Behind a tiller's rotor, loosened soil has to be caught and smoothed by a trailing board. Take x rearward from the rotor's axis and z up from the blade tips at their lowest.

- Hinge axis at x = 338, z = 455. Two 15 mm ears, centred at y = ±508, hang from it and are joined to the board's rear face.
- The blades sweep a radius of 225 about z = 225.
- A beam ends at x = 308, with its underside at z = 420.
- The side plates' inner faces are at y = ±1,020.
- At work the firm ground is at about z = 80, and loose soil stands higher.
- It swings up 30° to the rear, pressed down only by its own weight. Soil and stones hit its front.
- We build 50 a year.

One bent sheet is enough, since the ears carry it and nothing else drives it. It is S235, 3 mm thick, laser-cut and bent once.

The width is 2,030, which ends 5 mm inside the line of each side plate, so the board smooths the whole tilled width and still swings freely. The top edge is at z = 412, just below and behind the beam. From there the sheet slopes back 350 mm to a bend near z = 100, low enough to drag on loosened soil.

Behind the bend a 56 mm lip rises gently to the rear. It slides over the bed where a bare edge would dig in, and it stiffens the long free edge. The sheet weighs about 19.5 kg (0.41 × 2.03 m × 3 mm). Standing still, roughly half of that presses on the bed; the hinge carries the rest. At work the soil also drags the board back, some 355 mm below the hinge. With a friction of 0.5, only about a quarter still presses on the bed, or 4.5 kg: 72 / (137 + 0.5 × 355), where 72 and 137 mm are how far the sheet's centre of gravity and the bend lie behind the hinge. The inside bend radius is 6 mm.

The model, in FreeCAD:

```python
"""Flap. The trailing board: it shuts the rotor in behind, and levels the bed.

It is drawn in side view: x is 1500 at the rotor's axis and grows to the rear, y is the height over the blade tips, and z runs across the board from one end.
"""

import FreeCAD as App
import Part
from FreeCAD import Vector

TILLER_Y = 1020
HOOD_T = 3
FLAP_LINE = [(2030, 112), (1975, 100), (1815, 412)]


def folded(line, t, r):
    """The section of a sheet with one bend to the right, that lies to the left of a line; r is the inside radius."""
    start, corner, end = [Vector(x, y, 0) for x, y in line]
    before = (corner - start).normalize()
    after = (end - corner).normalize()
    n1 = Vector(-before.y, before.x, 0)
    n2 = Vector(-after.y, after.x, 0)
    middle = (n1 + n2).normalize()
    centre = corner - (n1 + n2) * (r / (1 + n1.dot(n2)))
    far = r + t

    edges = [
        Part.LineSegment(start, centre + n1 * r),
        Part.Arc(centre + n1 * r, centre + middle * r, centre + n2 * r),
        Part.LineSegment(centre + n2 * r, end),
        Part.LineSegment(end, end + n2 * t),
        Part.LineSegment(end + n2 * t, centre + n2 * far),
        Part.Arc(centre + n2 * far, centre + middle * far, centre + n1 * far),
        Part.LineSegment(centre + n1 * far, start + n1 * t),
        Part.LineSegment(start + n1 * t, start),
    ]
    return Part.Face(Part.Wire([e.toShape() for e in edges]))


flap = folded(FLAP_LINE, HOOD_T, 6).extrude(Vector(0, 0, 2 * TILLER_Y - 10))

result = flap
Part.show(result)
```
